On the upper end of a ball screw, two bearings sit against a shoulder and are clamped by a lock nut, with a gap between them that this part fills. Measured up from the shoulder, the bearings end at 28 mm, the 20 mm journal is plain to 37 mm, and the nut's M20 x 1 thread begins there. The bearing housing ends at 36 mm, with a 38 mm bore round this place, and a hook spanner must reach the nut above it. The bearings' inner rings are 28.6 mm across, with rubber seals just outside them. The part turns with the screw and passes up to 8.3 kN along it. Two screws a machine make 240 pieces a year.

Clamping needs a stiff ring with parallel faces, so it is turned from S235 bar, faced to length and blackened.

Length comes first. From the bearings at 28 mm, a 10 mm ring ends at 38 mm. That covers the first millimetre of thread, so the nut tightens on the ring and not on the thread's run-out. It also puts the nut 2 mm above the housing, where the spanner can reach it.

The outside is 28 mm, just under the inner ring's 28.6 mm, so the ring presses on steel and stays off the seal. It runs with 5 mm of air in the housing's bore. The bore is 20.1 mm and slides over the journal by hand. A 0.5 mm chamfer at one end helps it on.

At the chamfered face the area is 266 mm², so 8.3 kN gives 31 MPa. Hardening would bring nothing.

The model, in build123d:

```python
"""Spacer ring, drawn upside down: z = 0 is the face under the lock nut, and the chamfered face at z = 10 lies on the bearings."""

from build123d import *

RIGHT, LEFT, BACK, FORE, UP, DOWN = (Vector(v) for v in ((1, 0, 0), (-1, 0, 0), (0, 1, 0), (0, -1, 0), (0, 0, 1), (0, 0, -1)))
JOURNAL = 20
RING_D, RING_L, RING_BORE = 28, 10, JOURNAL + 0.1
LEAD_IN = 0.5
STANDING = (Align.CENTER, Align.CENTER, Align.MIN)
CUT = Mode.SUBTRACT


def toward(at, way, x_dir=None):
    """The place at a point whose z axis points along way."""
    return Location(Plane(origin=at, z_dir=way, x_dir=x_dir) if x_dir else Plane(origin=at, z_dir=way))


def rounds(d, places, way, length, mode=Mode.ADD):
    with Locations(*[toward(at, way) for at in places]):
        Cylinder(d / 2, length, align=STANDING, mode=mode)


def cones(d0, d1, places, way, length, mode=CUT):
    with Locations(*[toward(at, way) for at in places]):
        Cone(d0 / 2, d1 / 2, length, align=STANDING, mode=mode)


def seat(d, at, way, depth):
    """A bored seat with its lead-in."""
    rounds(d, [at], way, depth, CUT)
    cones(d + 2 * LEAD_IN, d, [at], way, LEAD_IN)


with BuildPart() as part:
    rounds(RING_D, [(0, 0, 0)], UP, RING_L)
    seat(RING_BORE, (0, 0, RING_L), DOWN, RING_L)

result = part.part
```
